Nineteen of these go into every kit, 950,000 a year. The part joins two pieces of a construction toy face to face, and a child pushes it in by hand.

Measured from the plane where the two pieces touch, each side offers either a 7.8 mm hole right through a 10 mm bar or a 7.8 mm socket 8 mm deep. Mouths are 8.5 mm wide, 0.6 mm deep in the holes and 0.3 mm in the sockets. Four drilled sockets have an 8.9 mm countersink and narrow below 7.4 mm at 118 degrees. The pieces must close without a gap.

One of the joints is the elbow of a toy arm: it has to hold 0.03 N·m by friction, yet turn by hand, again and again. Older sets include a flat lever, which needs something to catch once the pieces are apart. Mouldings vary by a few hundredths, and the joint may be wet.

The sockets are 8 mm deep, so each half is 7.5 mm, chamfered to fit the drilled ones too, and the pin 15 mm. A solid pin tight enough to hold 0.03 N·m would jam in a hole a few hundredths small. This one is a tube, 7.6 mm outside and 5.8 mm inside at its ends, clear of the hole by 0.1 mm all round. Only three narrow ribs touch, at 7.96 mm over their crests, and the 0.9 mm wall springs between them. The ribs are ramped at both ends so the pin starts easily.

In the middle is a flange for the lever, 8.3 mm across and 0.6 mm thick. Half of it sinks into each mouth, so even the shallow sockets close face to face.

Acetal springs back and slides well, which suits an elbow that keeps turning. The pin is injection moulded, parted at the flange, and its bore narrows slightly toward the middle so that two cores can meet there.

The part in FreeCAD (millimetres):

```python
"""Anchor pin."""

import FreeCAD as App
import Part
from FreeCAD import Vector
from math import copysign, radians, tan

PITCH = 10
DRAFT = 0.6
HOLE_D = 7.8
HOLE_FLARE = 0.05
LEAD_IN = 0.4
PEG_PLAY = 0.2
RIB_GRIP, GRIP_RIB_WIDTH, GRIP_RIB_RAMP = 0.16, 0.6, 0.8  # only the pin's three ribs grip; its thin tube springs between them
PEG_D = HOLE_D - PEG_PLAY
PIN_LENGTH, PIN_BORE, PIN_FLANGE_D, PIN_FLANGE = 15, 5.8, 8.3, 0.6  # the kit's lever lifts a pin by this flange
SLOPE = tan(radians(DRAFT))
ORIGIN, Z_AXIS = Vector(0, 0, 0), Vector(0, 0, 1)


def outline(points):
    return Part.Face(Part.makePolygon([*points, points[0]]))


def turned(points, angle=360):
    """Revolves (radius, z) points about z."""
    return outline([Vector(x, 0, z) for x, z in points]).revolve(ORIGIN, Z_AXIS, angle)


def grip_ribs(face_d, crest_d, low, high, count):
    """Ribs that stand on a round face, inward or outward, with sloping flanks and ramped ends."""
    crest, way = crest_d / 2, copysign(1, crest_d - face_d)
    foot = face_d / 2 - way * 2 * HOLE_FLARE
    rib = turned([(foot, low), (crest, low + GRIP_RIB_RAMP), (crest, high - GRIP_RIB_RAMP), (foot, high)], 90)
    rib = rib.rotated(ORIGIN, Z_AXIS, -45)
    ridge_line = crest + way * GRIP_RIB_WIDTH / 2
    ridge = outline([Vector(x, y, -2 * PITCH) for x, y in [(ridge_line, 0), (ridge_line - way, 1), (ridge_line - way, -1)]])
    rib = rib.common(ridge.extrude(Vector(0, 0, 4 * PITCH)))
    return [rib.rotated(ORIGIN, Z_AXIS, a) for a in range(0, 360, 360 // count)]


def peg_ribs(low, high):
    return grip_ribs(PEG_D, HOLE_D + RIB_GRIP, low, high, 3)


r, end, flange = PEG_D / 2, PIN_LENGTH / 2, PIN_FLANGE / 2
half = [(PIN_FLANGE_D / 2, flange), (r, flange), (r, end - LEAD_IN / 2), (r - LEAD_IN / 2, end), (PIN_BORE / 2, end)]
part = turned([*half, (PIN_BORE / 2 - end * SLOPE, 0), *[(x, -z) for x, z in half[::-1]]])
part = part.multiFuse(peg_ribs(LEAD_IN - end, end - LEAD_IN)).removeSplitter()

result = part
Part.show(result)
```
